Closes the encoder end of a 60 mm square servo motor to IP65 and lets the encoder lead out at the top. The bracket that carries it may reach 100 °C.

Datum: the motor's axis and the bracket's rear face.
- The encoder inside is 48.4 mm across and 15.6 mm deep.
- Four M3 screws fix the cover on a 62 mm circle, seen from behind at -31°, 59°, 149° and 239° from the horizontal. Mirrored to them stand four bracket screw heads, 5.5 mm across and 2 mm high.
- The corners stay clear for mounting screws on a 70 mm circle.
- A ring gasket, 49 to 57.4 mm across and 1 mm thick, is squeezed to 0.8. It is cut back to a radius of 2.9 mm round each of the eight screws.
- The lead crosses its seat 11.3 mm behind the face and 33 mm above the axis, leaning 30° forward. Its lid, 28 mm wide, needs a flat seat that rises 15° rearward, and two 2.2 mm plastic-cutting screws parallel to the lead, 8.2 mm each side, 6 mm deep.
- The lead's plug needs a 10 × 10 mm opening.
- At most 30 mm long; 100,000 a year.

Lead seat, screw seats and wall all fit in one moulding of flame-retardant PBT-GF30, which stands the bracket's heat. It is 20.5 mm deep, or 21.2 over its screw pads, with main walls of 2 to 2.6 mm and 1° of draft, and leaves nearly 3 mm behind the encoder. Beside the screw holes and notches the walls thin to between 1 and 1.5 mm, and the ribs for the lid's screws are 4.4 mm thick.

The outline follows the motor's scalloped square, so the mounting screws stay free. Notches 3.8 mm deep clear the bracket's screw heads, and cored holes behind them keep those lobes from becoming thick lumps.

The gasket lies in a 0.8 mm recess. The rim meets the bracket and sets the squeeze, whatever the screws' torque.

A hood on top carries the 15° seat. One slide, drawn straight up, forms that seat and a window of about 12 × 16 mm for the plug. Ribs beside the window hold the lid's screws. Their 1.9 mm pilot holes lean 30° to the slide's path, so they are drilled afterwards, 6.6 mm deep.

The model, in FreeCAD:

```python
"""Encoder cover, front face down: z runs rearward from the bracket's rear face, and y is up from the motor's axis."""

import math
import FreeCAD as App
import Part
from FreeCAD import Vector

SQUARE = 60
FLANK = 19.6  # from the axis to the flank of a corner scallop
SCALLOP_R = 5
LOBE_R = 3
SCREW_CIRCLE = 62
SCREW_ANGLE = 31  # the bracket's screws, seen from behind; the cover screws take the other four lobes
NOTCH_W = 6.4  # round a screw head
NOTCH_FLOOR = NOTCH_W - 0.2
M3_CLEAR = 3.4
MOULD_DRAFT = 1
WALL = 2
COVER_L = 20.5
COVER_BORE = 54.8
COVER_PAD = 0.7  # under its screws
COVER_NOTCH = 3.8
GASKET_SET = 0.8  # squeezed
COVER_GASKET = (49, 57.4)
HOOD_W = 28
HOOD_SLOPE = 30  # the lead's lean, forward from upright
HOOD_SEAT_SLOPE = 15  # of the seam under the lid
HOOD_CABLE = 11.7  # from the front, along the seam
HOOD_TOP = 7  # the lid's top, from the seam along the cable
HOOD_SCREWS = [(0, -8.2), (0, 8.2)]
HOOD_PILOT = (1.9, 6.6)  # blind; drilled, as they slant to the slide's path
HOOD_RIB = 4.4


def tan(degrees):
    return math.tan(math.radians(degrees))


def polar(radius, degrees):
    return radius * math.cos(math.radians(degrees)), radius * math.sin(math.radians(degrees))


HOOD_RUN, HOOD_RISE = polar(1, HOOD_SLOPE)
HOOD = App.Placement(
    Vector(0, SQUARE / 2 + polar(HOOD_CABLE, HOOD_SEAT_SLOPE)[1], polar(HOOD_CABLE, HOOD_SEAT_SLOPE)[0]),
    App.Rotation(Vector(0, -HOOD_RISE, -HOOD_RUN), Vector(-1, 0, 0), Vector(0, HOOD_RUN, -HOOD_RISE), "ZXY"))


def ring(shape, start=0):
    """Four copies of a shape, turned about the axis."""
    return [shape.rotated(Vector(0, 0, 0), Vector(0, 0, 1), start + 90 * i) for i in range(4)]


def rounded(corners, radii):
    """A closed wire with right-angled corners, each rounded to its radius."""
    arcs = []
    for i, (corner, radius) in enumerate(zip(corners, radii)):
        back = (corners[i - 1] - corner).normalize()
        ahead = (corners[(i + 1) % len(corners)] - corner).normalize()
        middle = corner + (back + ahead) * (radius * (1 - math.sqrt(0.5)))
        arcs.append((corner + back * radius, middle, corner + ahead * radius))
    edges = []
    for i, (start, middle, end) in enumerate(arcs):
        edges.append(Part.LineSegment(arcs[i - 1][2], start).toShape())
        edges.append(Part.Arc(start, middle, end).toShape())
    return Part.Wire(edges)


def frame_outline(inset=0):
    """The square with scalloped corners that body, bracket and cover share."""
    side, flank = SQUARE / 2 - inset, FLANK - inset
    corners = []
    for c, s in ((1, 0), (0, 1), (-1, 0), (0, -1)):
        for x, y in ((side, flank), (flank, flank), (flank, side)):
            corners.append(Vector(c * x - s * y, s * x + c * y, 0))
    return rounded(corners, [LOBE_R - inset, SCALLOP_R + inset, LOBE_R - inset] * 4)


def open_notch(width, depth, draft):
    """A drafted pocket on z = 0, round about the origin and open toward +x."""
    slots = []
    for r, z in ((width / 2, 0), (width / 2 + depth * tan(draft), depth)):
        end = 2 * width
        slots.append(Part.Wire([
            Part.LineSegment(Vector(0, -r, z), Vector(end, -r, z)).toShape(),
            Part.Arc(Vector(end, -r, z), Vector(end + r, 0, z), Vector(end, r, z)).toShape(),
            Part.LineSegment(Vector(end, r, z), Vector(0, r, z)).toShape(),
            Part.Arc(Vector(0, r, z), Vector(-r, 0, z), Vector(0, -r, z)).toShape(),
        ]))
    return Part.makeLoft(slots, True)


def cover_room():
    """The inside of the cover, which bulges in at each screw to keep a seat for the gasket."""
    depth = COVER_L - WALL
    lean = depth * tan(MOULD_DRAFT)
    room = Part.makeCone(COVER_BORE / 2, COVER_BORE / 2 - lean, depth)
    room = room.makeFillet(1, [e for e in room.Edges if e.CenterOfMass.z > depth - 0.01])
    screw = Vector(SCREW_CIRCLE / 2, 0, 0)
    bulges = ring(Part.makeCone(NOTCH_W / 2 + 1.5, NOTCH_W / 2 + 1.5 + lean, depth, screw), SCREW_ANGLE)
    bulges += ring(Part.makeCone(NOTCH_W / 2 + 1.1, NOTCH_W / 2 + 1.1 + lean, depth, screw), -SCREW_ANGLE)
    return room.cut(bulges)


def hood_window():
    """What the slide forms in the hood: a window that passes the lead's plug, and a pocket outside each screw's rib."""
    top, rib = SQUARE / 2 + HOOD_TOP, HOOD_SCREWS[1][1]
    inner, outer = rib + HOOD_RIB / 2, HOOD_W / 2 - WALL

    def core(x, z, width, height, radius, depth):
        profiles = []
        for inset, y in ((0, top), (depth * tan(0.6), top - depth)):
            w, h = width / 2 - inset, height / 2 - inset
            corners = [Vector(x + i * w, y, z + j * h) for i, j in ((-1, -1), (1, -1), (1, 1), (-1, 1))]
            profiles.append(rounded(corners, [radius - inset] * 4))
        return Part.makeLoft(profiles, True)

    cores = [core(0, COVER_L / 2, 2 * rib - HOOD_RIB, COVER_L - 2 * WALL - 0.2, 1, 2 * HOOD_TOP)]
    height = COVER_L - 3 * WALL
    for side in (-1, 1):
        cores.append(core(side * (inner + outer) / 2, COVER_L - WALL - height / 2,
                          outer - inner, height, 0.5, HOOD_TOP + 1))
    return Part.makeCompound(cores)


def cover_pins():
    """The cover's four screw holes."""
    length = COVER_L + COVER_PAD
    pin = Part.makeCone(M3_CLEAR / 2 + length * tan(0.6), M3_CLEAR / 2, length, Vector(SCREW_CIRCLE / 2, 0, 0))
    return Part.makeCompound(ring(pin, -SCREW_ANGLE))


def cover_notches():
    """Room for the heads of the bracket's screws, and cored holes in the lobes behind them."""
    notch = open_notch(NOTCH_FLOOR, COVER_NOTCH, 3)
    notches = []
    for turn in (0, -90):
        place = App.Placement(Vector(*polar(SCREW_CIRCLE / 2, SCREW_ANGLE), COVER_NOTCH),
                              App.Rotation(Vector(1, 0, 0), 180) * App.Rotation(Vector(0, 0, 1), turn))
        notches += ring(notch.transformed(place.toMatrix()))
    hole = Part.makeCone(2.1, 1.9, COVER_L - WALL - COVER_NOTCH, Vector(SCREW_CIRCLE / 2 - 0.7, 0, COVER_NOTCH))
    notches += ring(hole, SCREW_ANGLE)
    return notches[0].multiFuse(notches[1:]).removeSplitter()


def cover_moulding():
    lean, top = COVER_L * tan(MOULD_DRAFT), SQUARE / 2
    side = [(top - WALL, 0), (top, 0), (top + COVER_L * tan(HOOD_SEAT_SLOPE), COVER_L), (top - WALL, COVER_L)]
    hood = Part.Face(Part.makePolygon([Vector(-HOOD_W, y, z) for y, z in side + side[:1]]))
    hood = hood.extrude(Vector(2 * HOOD_W, 0, 0))
    back = [(-HOOD_W / 2, 0), (HOOD_W / 2, 0), (HOOD_W / 2 - lean, COVER_L), (-HOOD_W / 2 + lean, COVER_L)]
    flanks = Part.Face(Part.makePolygon([Vector(x, 0, z) for x, z in back + back[:1]]))
    hood = hood.common(flanks.extrude(Vector(0, SQUARE, 0)))

    cover = Part.makeLoft([frame_outline(), frame_outline(lean).translated(Vector(0, 0, COVER_L))], True)
    cover = cover.makeChamfer(0.3, [e for e in cover.Edges if e.CenterOfMass.z > COVER_L - 0.01])
    cover = cover.fuse(hood).removeSplitter()
    pad = Part.makeCylinder(2.7, COVER_PAD, Vector(SCREW_CIRCLE / 2, 0, COVER_L))
    cover = cover.multiFuse(ring(pad, -SCREW_ANGLE)).removeSplitter()
    # recess for the gasket
    seat = Part.makeCylinder(NOTCH_W / 2 - 0.4, GASKET_SET, Vector(SCREW_CIRCLE / 2, 0, 0))
    recess = Part.makeCylinder(COVER_GASKET[1] / 2 + 0.2, GASKET_SET).cut(ring(seat, -SCREW_ANGLE))
    for hollow in (recess, cover_room(), cover_pins(), cover_notches(), hood_window()):
        cover = cover.cut(hollow).removeSplitter()
    return cover


cover = cover_moulding()
for x, y in HOOD_SCREWS:
    pilot = Part.makeCylinder(HOOD_PILOT[0] / 2, HOOD_PILOT[1] + 1,
                              HOOD.multVec(Vector(x, y, 1)), HOOD.Rotation.multVec(Vector(0, 0, -1)))
    cover = cover.cut(pilot)

result = cover.removeSplitter()
Part.show(result)
```
